All supply cables of a floor-standing robot arrive at one enclosure on its base. Please design the enclosure's body. Datum: the centre of its mounting face; the floor is 98 mm below.

- Base: a flat face 260 mm wide round a 212 × 136 mm opening, with M8 threads at (±118, -58) and (±118, 42).
- Front: a 440 × 180 mm connector plate with twelve M5 screws round its edge, 9 mm in.
- Top: a sealed cover, 420 × 54 mm, with eight M4 screws. Under it a small circuit board stands on six M3 spacers, and its wires need a 20 mm way down.
- A 22 mm harness leaves for the base through an M36 gland at (0, -28), 41 mm across flats. It needs 45 mm of depth to turn in.
- One M6 earth screw must have bare metal.

People will kick it and pull on its cables, and it gets hosed (IP65). 800 needed a year.

Kicks and cable pull rule out thin sheet, and a welded box would have to be machined on three faces anyway. I cast it in A356, in sand with the rim up, so one core forms the inside.

It is 440 × 180 × 59 mm. The lower edge stays 8 mm off the floor, and the 9 mm back wall leaves 50 mm for the harness to turn. The sides are 8 mm thick with 1.5 degrees of draft. Back, front rim and top are milled flat, because each is a sealing face.

An 8 mm rim is too narrow for M5 threads 9 mm from the edge, so bosses thicken it at the twelve screws; with their draft they are 16 mm across at the back wall and 13 mm at the rim. The four M8 heads sit inside, on spots faced to 8 mm. The gland's 36 mm hole goes through the back wall. A 20 mm spot is milled bright for the earth screw. That screw's M6 hole runs right through the back wall, 20 mm outside the base's face, where the hose reaches it. With a dry thread the box would miss IP65 there, so the screw goes in with a thread locker that also seals. The earth doesn't depend on the thread, because the cable's lug is pressed onto the bright spot. The top is tapped for cover and board, and its 20 mm hole passes the wires. The cover's M4 threads are 11 mm deep, so they too run through the 8 mm wall into the box. Water that gets past a screw's head would follow them in, so these eight screws get the same thread locker. Any of the nine that is taken out goes back with fresh locker.

CAD program (CadQuery, mm):

```python
"""Connector box. It lies on its mounting face, z = 0: y is up on the robot, and z points out of the base to the connector plate."""

import math
import cadquery as cq

STOCK = 3
DRAFT = 1.5
PITCH = {4: 0.7, 5: 0.8}
CLEARANCE = {8: 9}
COUNTERBORE = {8: 14.5, 12: 20}


def grid(xs, ys):
    return [(x, y) for x in xs for y in ys]


WIDE, HIGH, DEEP, WALL, CORNER = 440, 180, 59, 8, 12
FLOOR = WALL + 1
GLAND, GLAND_AT, EARTH_AT = 36, (0, -28), (150, -45)
BOSS = 8
SCREWS = grid((-118, 118), (-58, 42))
PLATE_SCREWS = grid((-211, -106, 0, 106, 211), (-81, 81)) + grid((-211, 211), (0,))
BATTERY_SCREWS = grid((-200, 200), (-16, 16)) + grid((-70, 70), (-21.5, 21.5))  # the battery cover's screws
BOARD_X = -50
BOARD_SCREWS = grid((-105, 0, 105), (-15.5, 15.5))
WIRE_HOLE = (130, 20)


def tap_drill(m):
    return round(m - PITCH[m] + 0.001, 1)


def tapped(m, length, grip):
    """A blind thread behind a joint face, with the drill's run-out and point."""
    r, core = m / 2, tap_drill(m) / 2
    thread = math.ceil(length - grip + 1.6 * PITCH[m])
    drilled = thread + 2 * PITCH[m]
    return (
        cq.Workplane("XZ")
        .polyline([(0, 0), (0, -drilled - 0.6 * core), (core, -drilled), (core, -thread), (r, -thread), (r, 0)])
        .close()
        .revolve(360, (0, 0), (0, 1))
        .val()
    )


def connector_box_skin():
    skin = (
        cq.Workplane("XY", origin=(0, STOCK / 2, DEEP + STOCK))
        .placeSketch(cq.Sketch().rect(WIDE, HIGH + STOCK).vertices().fillet(CORNER))
        .extrude(-DEEP - 2 * STOCK, taper=DRAFT)
    )
    machined = cq.Workplane("XY").box(2 * WIDE, 2 * HIGH, DEEP, centered=(True, True, False)).translate((0, -HIGH / 2, 0))
    return skin.intersect(machined)


def connector_box_room():
    deep = DEEP + STOCK - FLOOR
    room = (
        cq.Workplane("XY", origin=(0, 0, DEEP + STOCK))
        .placeSketch(cq.Sketch().rect(WIDE - 2 * WALL, HIGH - 2 * WALL).vertices().fillet(CORNER - 4))
        .extrude(-deep, taper=DRAFT)
        .edges("<Z")
        .fillet(3)
    )
    bosses = (
        cq.Workplane("XY", origin=(0, 0, WALL))
        .pushPoints([(x * (1 - 2 / WIDE), y * (1 - 2 / HIGH)) for x, y in PLATE_SCREWS])
        .circle(BOSS)
        .extrude(deep + 1, taper=DRAFT)
    )
    return room.cut(bosses)


def make_connector_box():
    floor = cq.Workplane("XY", origin=(0, 0, FLOOR))
    rim = cq.Workplane("XY", origin=(0, 0, DEEP))
    box_top = cq.Workplane(cq.Plane((0, HIGH / 2, DEEP / 2), (1, 0, 0), (0, 1, 0)))
    plate_thread = tapped(5, 16, 5)
    battery_thread = tapped(4, 40, 31)

    box = connector_box_skin().cut(connector_box_room())
    box = box.copyWorkplane(floor).pushPoints(SCREWS).cboreHole(CLEARANCE[8], COUNTERBORE[8], FLOOR - WALL)
    box = box.copyWorkplane(floor).pushPoints([GLAND_AT]).hole(GLAND)
    # bright seat of the earth screw; through the wall, so a thread locker seals its screw
    box = box.copyWorkplane(floor).pushPoints([EARTH_AT]).cboreHole(6, COUNTERBORE[12], FLOOR - WALL)
    box = box.copyWorkplane(rim).pushPoints(PLATE_SCREWS).cutEach(lambda loc: plate_thread.moved(loc), True)
    # through the wall too, and sealed likewise
    box = box.copyWorkplane(box_top).pushPoints(BATTERY_SCREWS).cutEach(lambda loc: battery_thread.moved(loc), True)
    box = box.copyWorkplane(box_top).pushPoints([(BOARD_X + x, y) for x, y in BOARD_SCREWS]).hole(3, WALL + STOCK)
    box = box.copyWorkplane(box_top).pushPoints([(WIRE_HOLE[0], 0)]).hole(WIRE_HOLE[1], WALL + STOCK)
    return box


result = make_connector_box()
```
